Three axes of a packing robot each end in this large gear, so 900 are needed a year. It sits on a shaft's shoulder, 134 across, which is the datum, and is centred by an 82 mm seat at least 11 long. The shoulder has eight M10 threads and two 10 mm dowel holes, at ten even places on a 114 circle. The pinion has 12 teeth of module 2.5, a pressure angle of 25° and a profile shift of +0.3. It runs at 137.5 centres, with teeth from 18 below the shoulder to 24 above. Another wheel turns past from 25 above; its hub, 36 across on the pinion's axis, starts at 24 and reaches over the gear's teeth. On one axis a stop dog stands on three of the screws and bears outwards at a radius of 106.8. The gear runs in oil, gives 580 N m steadily and 1,700 at peaks in both directions, and may have 0.05 mm of play at the teeth.

At 137.5 centres a 12-tooth pinion of module 2.5 leaves 98 teeth for the wheel, with a shift of −0.3 to match.

The small pinion makes tooth pressure the hard part. With a 40 mm face the flanks bear about 910 MPa at 580 N m and 1,560 at the peak. Case-hardened 16MnCr5 endures 1,500, so only short peaks may go higher. The face ends 23 above the shoulder, 2 short of the passing wheel and 1 short of its hub.

- **Body:** turned from a ring. A 12 mm web reaches from the bore to the rim, and recesses of 214 on both sides save weight. The upper recess gives the dog a rim to bear on.
- **Teeth:** hobbed, hardened, then ground by a gear shop. Each is 0.025 thin, half of the allowed play.
- **Seat:** the 82 bore is ground after hardening, so that the teeth run true.
- **Holes:** eight of 11 and two reamed to 10. The web stays soft, so the dowel holes can be reamed together with the shaft.

The part in CadQuery (millimetres):

```python
"""Main wheel. The shaft's shoulder lies at z = 150, and +z is up."""

from math import acos, cos, degrees, pi, radians, sin, tan
import cadquery as cq


def polar(r, angle):
    return r * cos(radians(angle)), r * sin(radians(angle))


def circle_of(d, count):
    return [polar(d / 2, 360 * k / count) for k in range(count)]


MAIN_MODULE = 2.5
MAIN_TEETH = 98
PRESSURE_ANGLE = 25
SHIFT = 0.3
BACKLASH = 0.05
THINNING = BACKLASH / 2
MAIN_FACE = (133, 173)
WEB = (150, 162)
WHEEL_BORE = 82
WHEEL_CIRCLE = 114
RIM_BORE = 214
CHAMFER = 0.5
SCREW_HOLE = 11
DOWEL_HOLE = 10


def screws_and_dowels(circle):
    """Ten places on a circle: eight for screws, two for dowels."""
    points = circle_of(circle, 10)
    return [p for k, p in enumerate(points) if k % 5], points[::5]


def tip_diameter(module, teeth, shift=0):
    return module * (teeth + 2 + 2 * shift)


def gear_outline(plane, module, teeth, shift, over):
    """Involute teeth, the first on +x, running on past the tip circle by over."""
    pitch_r = module * teeth / 2
    base = pitch_r * cos(radians(PRESSURE_ANGLE))
    tip = tip_diameter(module, teeth, shift) / 2 + over
    root = pitch_r - module * (1.25 - shift)
    middle_r = (root + tip) / 2

    def involute(r):
        return tan(acos(base / r)) - acos(base / r)

    def half(r):
        thickness = module * (pi / 2 + 2 * shift * tan(radians(PRESSURE_ANGLE))) - THINNING
        return degrees(thickness / (2 * pitch_r) + involute(pitch_r) - involute(r))

    outline = plane.moveTo(*polar(root, -half(root)))
    for k in range(teeth):
        middle, gap = 360 * k / teeth, 360 * (k + 0.5) / teeth
        outline = (
            outline
            .threePointArc(polar(middle_r, middle - half(middle_r)), polar(tip, middle - half(tip)))
            .threePointArc(polar(tip, middle), polar(tip, middle + half(tip)))
            .threePointArc(polar(middle_r, middle + half(middle_r)), polar(root, middle + half(root)))
            .threePointArc(polar(root, gap), polar(root, 360 * (k + 1) / teeth - half(root)))
        )
    return outline.close()


tip_r = tip_diameter(MAIN_MODULE, MAIN_TEETH, -SHIFT) / 2
rim_r = RIM_BORE / 2
bore_r = WHEEL_BORE / 2
bottom, top = MAIN_FACE

# half section, with a chamfer on each proud corner
blank = (
    cq.Workplane("XZ")
    .polyline([
        (tip_r - CHAMFER, bottom),
        (tip_r, bottom + CHAMFER),
        (tip_r, top - CHAMFER),
        (tip_r - CHAMFER, top),
        (rim_r + CHAMFER, top),
        (rim_r, top - CHAMFER),
        (rim_r, WEB[1]),
        (bore_r + CHAMFER, WEB[1]),
        (bore_r, WEB[1] - CHAMFER),
        (bore_r, WEB[0] + CHAMFER),
        (bore_r + CHAMFER, WEB[0]),
        (rim_r, WEB[0]),
        (rim_r, bottom + CHAMFER),
        (rim_r + CHAMFER, bottom),
    ])
    .close()
    .revolve(360, (0, 0, 0), (0, 1, 0))
)

teeth = gear_outline(
    cq.Workplane("XY", origin=(0, 0, bottom - 1)), MAIN_MODULE, MAIN_TEETH, -SHIFT, 0.1
).extrude(top - bottom + 2)

screws, dowels = screws_and_dowels(WHEEL_CIRCLE)
web_face = cq.Workplane("XY", origin=(0, 0, WEB[1]))

result = (
    blank.intersect(teeth)
    .copyWorkplane(web_face)
    .pushPoints(screws)
    .hole(SCREW_HOLE)
    .copyWorkplane(web_face)
    .pushPoints(dowels)
    .hole(DOWEL_HOLE)
)
```
